A ball nut sits in a bore in an aluminium carriage and has to be clamped endwise against a shoulder, so that it cannot shift when the thrust reverses. The thrust can reach 1,700 N in a jam.

Depths are from the carriage's rear face, on the screw's axis. The bore has an M26 x 1.5 thread from 0 to 10 mm and is 24.5 mm plain beyond that. The nut's end face is at 12 mm; it can be pressed between 17 and 23 mm diameter, with a plastic wiper inside that, sunk 0.3 mm below the face. Slots in the carriage interrupt the thread, leaving a little over half of it.

The 12 mm screw runs through and is already in place when this part is tightened, so the tool has to straddle it. At overrun, a 20 mm coupling enters the bore and strikes this part; nothing may stand out of the carriage. One per stage, 1,500 a year.

To hold against 1,700 N either way I want about 2 kN of clamp. On this thread that takes roughly 2,000 x 0.15 x 0.026 = 8 N m.

The ring is 10 mm long, so its back lies 2 mm inside the carriage. Its first 4 mm is a plain nose of 23 mm. The nose reaches the nut through the plain bore and keeps the ring's thread 2 mm clear of the end of the tapped length. The 14 mm bore passes the screw with 1 mm all round.

At least 100 mm² of the carriage's thread works in shear. Even 3.7 kN, clamp and jam together, is under 40 MPa.

Four slots, 3 mm wide and 3 mm deep, take a pin spanner on a 21 mm circle, which straddles the screw. Free-cutting steel turns cleanly and stands the coupling's blow. Nose face and thread are cut in one chucking, so the ring presses squarely.

The part in FreeCAD (millimetres):

```python
"""Lock ring. z = 0 bears on the nut."""

import FreeCAD as App
import Part
from FreeCAD import Vector

EDGE = 0.3  # break on small edges
RING_THREAD = 26
RING_BORE, RING_L, RING_BEVEL = 14, 10, 0.8
NOSE_D, NOSE_L = 23, 4  # it bears on the nut and keeps the thread clear of the tap's run-out
RING_SLOTS, RING_SLOT_W, RING_SLOT_L, RING_PIN_CIRCLE = 4, 3, 3, 21  # for a pin spanner that straddles the screw

bore_r, nose_r, thread_r = RING_BORE / 2, NOSE_D / 2, RING_THREAD / 2
profile = [
    (bore_r + EDGE, 0),
    (nose_r - EDGE, 0),
    (nose_r, EDGE),
    (nose_r, NOSE_L),
    (thread_r - RING_BEVEL, NOSE_L),
    (thread_r, NOSE_L + RING_BEVEL),
    (thread_r, RING_L - RING_BEVEL),
    (thread_r - RING_BEVEL, RING_L),
    (bore_r + EDGE, RING_L),
    (bore_r, RING_L - EDGE),
    (bore_r, EDGE),
]
points = [Vector(r, 0, z) for r, z in profile]
ring = Part.Face(Part.makePolygon(points + points[:1])).revolve(Vector(0, 0, 0), Vector(0, 0, 1), 360)

# Slot along +x, round at its inner end and open at the rim
pin_r, half_w = RING_PIN_CIRCLE / 2, RING_SLOT_W / 2
slot_end = RING_THREAD - pin_r
a = Vector(pin_r, half_w, RING_L)
b = Vector(pin_r, -half_w, RING_L)
c = Vector(slot_end, -half_w, RING_L)
d = Vector(slot_end, half_w, RING_L)
outline = Part.Wire([
    Part.Arc(a, Vector(pin_r - half_w, 0, RING_L), b).toShape(),
    Part.LineSegment(b, c).toShape(),
    Part.LineSegment(c, d).toShape(),
    Part.LineSegment(d, a).toShape(),
])
slot = Part.Face(outline).extrude(Vector(0, 0, -RING_SLOT_L))

slots = [
    slot.rotated(Vector(0, 0, 0), Vector(0, 0, 1), (180 + 360 * i) / RING_SLOTS)
    for i in range(RING_SLOTS)
]

result = ring.cut(slots)
Part.show(result)
```
